Turning at up to 11,400 rpm on a fixed, greased 1 mm steel pin, this part takes 4.5 mN m at stall from a brass wheel and drives the next wheel of a servo's gear train at 4.33 to 1. Heights run from the brass wheel's underside: that wheel is 0.8 mm thick, with a 12-toothed hole 1.875 mm across its tips, and must never slip; the driven wheel lies from 1.95 to 2.85, 4.8 mm from the pin, with 52 teeth of module 0.15, 20° and −0.65 shift, and another gear begins at 3.2. The shop needs 20,000 a year, and its finest hob is module 0.3.

Twelve teeth give the 4.33 ratio, and they are too fine to hob. Drawn pinion rod is the way round that. Bronze is stronger than brass and runs well on a hard steel pin, which matters because the bore leaves just 0.3 mm of wall under the roots.

That wall sets the tooth shape. The profile is shifted out by 0.65 modules to lift the roots, which stay at 1.25 modules and are flat between small fillets, so that the wheel's tips clear them.

One end is turned down to a stub 0.75 mm long and 1.89 across, 0.015 tight in the wheel's hole. The press holds the wheel in place, while the tooth flanks carry the torque. Since pressing closes the thin wall a little, the bore is reamed to 1.02 mm. The pinion is 3.1 mm long and ends 0.05 below the next gear, room for a film of grease.

The part in CadQuery (millimetres):

```python
"""First pinion. The end of its stub is at z = 0, which lies 0.05 above the underside of the brass wheel."""

import math
import cadquery as cq

STAGES = [(0.15, 10, 43), (0.15, 12, 52), (0.3, 9, 23), (0.3, 10, 30)]
PRESSURE_ANGLE, SHIFTS = 20, [0.4, 0.65, 0.4, 0.4]  # pinions are shifted out and wheels in
PINION_ADDENDUM = 0.9  # modules; it leaves a land on the pinions' tips
PINION_DEDENDA = [1.4, 1.25, 1.25, 1.25]  # modules; the motor pinion's deeper roots leave room for the can's play in its socket
ROOT_FILLETS = [None, 0.2, None, None]  # modules; pinion 1 is too thin for deeper roots, so they are flat to clear the corners of the wheel's tips
PINION_THINNING = [0.02, 0.015, 0.02, 0.015]  # the rest of the backlash comes off the wheels; pinion 1 gives less, to keep the land on its tips
GEAR_BORES = {1: 1.02, 2: 1.01, 3: 1.01}  # reamed, and not hardened afterwards; pinion 1 is thin and closes under its wheel
FILM = 0.05  # the grease under each gear
TOOTH_CHAMFER, BORE_CHAMFER = 0.12, 0.1
STUB_TOOTH_H, STUB_PRESS = 0.85, 0.015  # in modules, and tight on the tips; the flanks carry the torque
GEAR_1_FACE, PINION_1_H = 0.8, 3.1
STUB_1 = GEAR_1_FACE - FILM


def polar(radius, angle):
    return radius * math.cos(angle), radius * math.sin(angle)


def tip_radius(stage):
    module, small, _ = STAGES[stage]
    return module * (small / 2 + SHIFTS[stage] + PINION_ADDENDUM)


def gear_outline(module, teeth, shift, thinning, tip_r, dedendum, root_fillet):
    """Involute spur teeth, the first one on +x. A root is a flat between two fillets."""
    pitch_r, alpha, step = module * teeth / 2, math.radians(PRESSURE_ANGLE), 2 * math.pi / teeth
    base_r, root_r = pitch_r * math.cos(alpha), pitch_r - module * (dedendum - shift)
    thickness = module * (math.pi / 2 + 2 * shift * math.tan(alpha)) - thinning

    def half_angle(radius):
        roll = math.acos(min(1, base_r / radius))
        return thickness / (2 * pitch_r) + (math.tan(alpha) - alpha) - (math.tan(roll) - roll)

    fillet_r = root_fillet * module
    foot_r = root_r + fillet_r  # the root is rounded within the tip clearance
    flank = [(r, half_angle(r)) for r in (foot_r + k / 4 * (tip_r - foot_r) for k in range(5))]
    foot = flank[0][1]
    corner = [(foot_r - fillet_r * math.sin(t), foot + fillet_r * (1 - math.cos(t)) / root_r) for t in (0, math.pi / 4, math.pi / 2)]
    root = [*corner, (root_r, step / 2), *[(r, step - a) for r, a in reversed(corner)]]

    # one tooth and the root after it; every second point is the middle of an arc
    tooth = [*[(r, -a) for r, a in flank], (tip_r, 0), *reversed(flank), *root[1:-1]]
    points = [polar(r, k * step + a) for k in range(teeth) for r, a in tooth]
    outline = cq.Workplane("XY").moveTo(*points[0])
    for middle, end in zip(points[1::2], points[2::2] + points[:1]):
        outline = outline.threePointArc(middle, end)
    return outline.close()


def pinion_outline(stage):
    module, teeth, _ = STAGES[stage]
    return gear_outline(module, teeth, SHIFTS[stage], PINION_THINNING[stage], tip_radius(stage), PINION_DEDENDA[stage], ROOT_FILLETS[stage])


def root_radius(stage):
    """Of that stage's pinion."""
    module, teeth, _ = STAGES[stage]
    return module * (teeth / 2 + SHIFTS[stage] - PINION_DEDENDA[stage])


def stub_radius(stage):
    return root_radius(stage) + STUB_TOOTH_H * STAGES[stage][0]


def turned(profile):
    """The body of revolution of a profile of (radius, z) that starts and ends at its end faces."""
    points = [(0, profile[0][1]), *profile, (0, profile[-1][1])]
    return cq.Workplane("XZ").polyline(points).close().revolve(360, (0, 0, 0), (0, 1, 0))


def chamfered_teeth(tip_r, foot, top):
    """The profile that breaks the upper ends of teeth between two heights; it passes outside their tips."""
    inner, outer, rise = tip_r - TOOTH_CHAMFER, tip_r + TOOTH_CHAMFER, 2 * TOOTH_CHAMFER
    return [(outer, foot), (outer, top - rise), (inner, top)]


def stub_profile(stage, stub):
    """Its lead-in ends under the roots, so that the end face is a plain ring."""
    stub_r, end_r = stub_radius(stage) + STUB_PRESS / 2, root_radius(stage) - 0.02
    return [(end_r, 0), (stub_r, stub_r - end_r), (stub_r, stub)]


def reamed_bore(d, length):
    r, c = d / 2, BORE_CHAMFER
    return turned([(r + c, 0), (r, c), (r, length - c), (r + c, length)])


stage = 1

length, stub = PINION_1_H, STUB_1
result = (
    pinion_outline(stage)
    .extrude(length)
    .intersect(turned(stub_profile(stage, stub) + chamfered_teeth(tip_radius(stage), stub, length)))
    .cut(reamed_bore(GEAR_BORES[stage], length))
)
```
